- Fixing point for the plastic shroud under a treatment chair's seat. Four per chair, 4,800 a year.
- It is welded to the outer side of a steel seat rail, 30 mm high.
- The shroud's ledge bears up against it, 21 mm below the rail's top. An M5 screw comes from below, 50 mm out from the rail's face.
- At one of the four places the same screw also holds a hook for the handset. A caught cord pulls the hook down with 100 N, 32 mm further out than the screw.
- The shroud comes off for service, so the screw must go in and out many times.

This is a short cantilever. The 100 N on the hook acts 82 mm from the rail, so the root sees 8.2 Nm. A flat strip 24 mm wide and 5 mm thick has a modulus of 100 mm³ there, which gives 82 MPa in S235. All four are made alike, although only one carries the hook.

At 5 mm the plate also holds six turns of M5 thread, enough for repeated service without a nut that could drop into the shroud.

The strip is 59 mm long, 9 mm past the screw, with its outer corners rounded to 6 mm. It is laser cut with a square end for the weld. The hole is drilled and tapped in a jig after welding, so the four threads match the holes in the shroud.

CAD program (CadQuery, mm):

```python
"""Shroud tab. y runs outward from the chair's middle, with the rail's outer face at y = 220; z = 0 is the middle of the plate, 18.5 below the rail's top."""

import cadquery as cq

THIN = 5
SEAT_RAIL = (40, 30, 2, 4)
FRAME_Y = 200
TAB_Y = 270  # the shroud's fixings

y0, y1 = FRAME_Y + SEAT_RAIL[0] / 2, TAB_Y + 9

result = (
    cq.Workplane("XY")
    .center(0, (y0 + y1) / 2)
    .box(24, y1 - y0, THIN)
    .edges("|Z and >Y")
    .fillet(6)
    .cut(cq.Workplane("XY").center(0, TAB_Y).circle(5 / 2).extrude(THIN, both=True))
)
```
